Users bolt their gripper to this part; it turns through 190 degrees on a hollow steel shaft. Heights are from the machine's mounting face, and the tool face must lie at 57 mm.

Tool side: eight M6 on a 48 mm circle, a 30 mm spigot 4.5 mm deep, a 4 mm key at radius 23 mm, and an 8 mm hose bundle through the centre.

Shaft side: head 25 mm across, top at 44.5 mm, with six M4 threads on a 17 mm circle for M4 x 8 screws and a 2.5 mm dowel at radius 9.5. The bearing's inner ring, 25 to 28.8 mm across, is pressed on, ends at 42.5 mm and mustn't creep off. A fixed ring surrounds this, 33 mm inside, top at 46.4 mm, with an index mark on its rim; the angle must be readable to 10 degrees.

Keep within 35 mm radius. Loads: 196 N sideways, 363 N down, 197 N up, 5.46 N m. 5,000 a year.

Low inertia and good threads are wanted together, so the table is turned from 6061-T6 bar and anodised. A disc 65 mm across and 10 mm thick holds the M6 threads over its full thickness and stays inside the 35 mm limit.

Below it a 32 mm hub passes the fixed ring with 0.5 mm to spare. Its 28.5 mm nose ends level with the top of the bearing's inner ring and shuts it in, and a 25.06 mm pilot centres the table on the shaft.

The M4 heads sit in a 25 mm well, 9 mm deep. They end 0.5 mm below the spigot's floor, so the tool never touches them. The web under them is 3.5 mm, which leaves 4.5 mm of each screw in the shaft. Tightened to 2 N m, the six screws hold about 19 N m by friction; the dowel only sets the angle.

Ticks on the rim, never more than 5 degrees apart, cover the whole swing. The key slot lies midway between two M6 holes.

The model, in build123d:

```python
"""Table."""

from math import cos, radians, sin
from build123d import *

M6 = (6, 1, 5)
M4_CLEAR = 4.5
EDGE, LEAD_IN = 0.3, 0.5  # chamfers on edges and hole mouths, and on seats
PIN_PLAY = 0.1
HEIGHT = 40
LOCATOR_D, LOCATOR_DEPTH, LOCATOR_SLOT_L = 4, 4.5, 6  # 4 H9 for the user's ISO 2338 pins
UPPER_BEARING = (25, 37, 7)
UPPER_Z = 35.5
UPPER_TOP = UPPER_Z + UPPER_BEARING[2]
HEAD_TOP = 44.5
HOLLOW_D = 9
TABLE_TOP, TABLE_D, TABLE_T = HEIGHT + 17, 65, 10
TABLE_Z = TABLE_TOP - TABLE_T
TABLE_PCD, TABLE_HOLE_COUNT = 48, 8
RECESS_D, RECESS_DEPTH, WELL_D, WELL_DEPTH = 30, 4.5, 25, 9
SLOT_R, SLOT_ANGLE = 23, -112.5
HUB_PCD, HUB_SCREW_COUNT = 17, 6
HUB_D, HUB_Z, NOSE_D, HUB_PILOT_D = 32, 43.5, 28.5, 25.06
HUB_PIN_D = 2.5
HUB_PIN_R = 9.5
TICK_W, TICK_DEPTH = 0.4, 0.2
SCALE_SECTORS = range(-180, 1, 45)  # the scale spans the swing
TICKS = sorted([(0, 5), *[(s * a, 3) for s in (-1, 1) for a in (2, 4, 6, 8)], *[(s * a, 4) for s in (-1, 1) for a in (10, 15, 20)]])  # angle in the sector, length
SAWN_SECTORS = (SCALE_SECTORS[0], SCALE_SECTORS[-1])  # the outer sectors' ticks have a flat floor
HANGING = (Align.CENTER, Align.CENTER, Align.MAX)


def polar(radius, angle):
    return radius * cos(radians(angle)), radius * sin(radians(angle))


def hole_circle(diameter, count, start=0):
    return [polar(diameter / 2, start + k * 360 / count) for k in range(count)]


TABLE_HOLES = hole_circle(TABLE_PCD, TABLE_HOLE_COUNT)
HUB_SCREWS = hole_circle(HUB_PCD, HUB_SCREW_COUNT, SLOT_ANGLE)
HUB_PIN = polar(HUB_PIN_R, SLOT_ANGLE + 180 / HUB_SCREW_COUNT)


def level(z):
    return Plane.XY.offset(z)


def spots(plane, points, z=0):
    """Places on a face, z above it."""
    return [plane.location * Pos(x, y, z) for x, y in points]


def chamfered_hole(diameter, depth, edge=EDGE, angle=90):
    CounterSinkHole(diameter / 2, diameter / 2 + edge, depth, angle)


def plain_hole(diameter, depth):
    Cylinder(diameter / 2, depth, align=HANGING, mode=Mode.SUBTRACT)


def turned_section(corners):
    """Half section about z through the corners (diameter, z), or (diameter, z, chamfer)."""
    with BuildSketch(Plane.XZ) as section:
        Polygon(*[(d / 2, z) for d, z, *_ in corners], align=None)
        for d, z, size in (corner for corner in corners if len(corner) == 3):
            chamfer(section.vertices().sort_by_distance((d / 2, z, 0))[0], size)
    return section.sketch


section = turned_section([
    (HOLLOW_D, HEAD_TOP), (HUB_PILOT_D, HEAD_TOP), (HUB_PILOT_D, UPPER_TOP, EDGE), (NOSE_D, UPPER_TOP), (NOSE_D, HUB_Z),
    (HUB_D, HUB_Z, EDGE), (HUB_D, TABLE_Z), (TABLE_D, TABLE_Z, EDGE), (TABLE_D, TABLE_TOP, LEAD_IN),
    (RECESS_D, TABLE_TOP, LEAD_IN), (RECESS_D, TABLE_TOP - RECESS_DEPTH), (WELL_D, TABLE_TOP - RECESS_DEPTH, EDGE),
    (WELL_D, TABLE_TOP - WELL_DEPTH), (HOLLOW_D, TABLE_TOP - WELL_DEPTH)])
with BuildPart() as table:
    revolve(section, Axis.Z)
    with Locations(spots(level(TABLE_TOP), TABLE_HOLES)):
        chamfered_hole(M6[0], TABLE_T, LEAD_IN)
    with Locations(spots(level(TABLE_TOP), HUB_SCREWS)):
        plain_hole(M4_CLEAR, TABLE_TOP - HEAD_TOP)
    with Locations((*HUB_PIN, TABLE_TOP)):
        plain_hole(HUB_PIN_D + PIN_PLAY, TABLE_TOP - HEAD_TOP)
    with BuildSketch(level(TABLE_TOP)), PolarLocations(SLOT_R, 1, SLOT_ANGLE):
        SlotOverall(LOCATOR_SLOT_L, LOCATOR_D)
    extrude(amount=-LOCATOR_DEPTH, mode=Mode.SUBTRACT)
    chamfer(table.edges(Select.LAST).group_by(Axis.Z)[-1], EDGE)
    for length in sorted({length for _, length in TICKS}):
        with BuildSketch(level(TABLE_Z)):
            for sector in SCALE_SECTORS:
                with Locations([Rot(Z=sector + angle) * Pos(TABLE_D / 2, 0) for angle, tick in TICKS if tick == length]):
                    if sector in SAWN_SECTORS:
                        Rectangle(2 * TICK_DEPTH, TICK_W)
                    else:
                        RegularPolygon(TICK_DEPTH, 4)
        extrude(amount=length, mode=Mode.SUBTRACT)

result = table.part
```
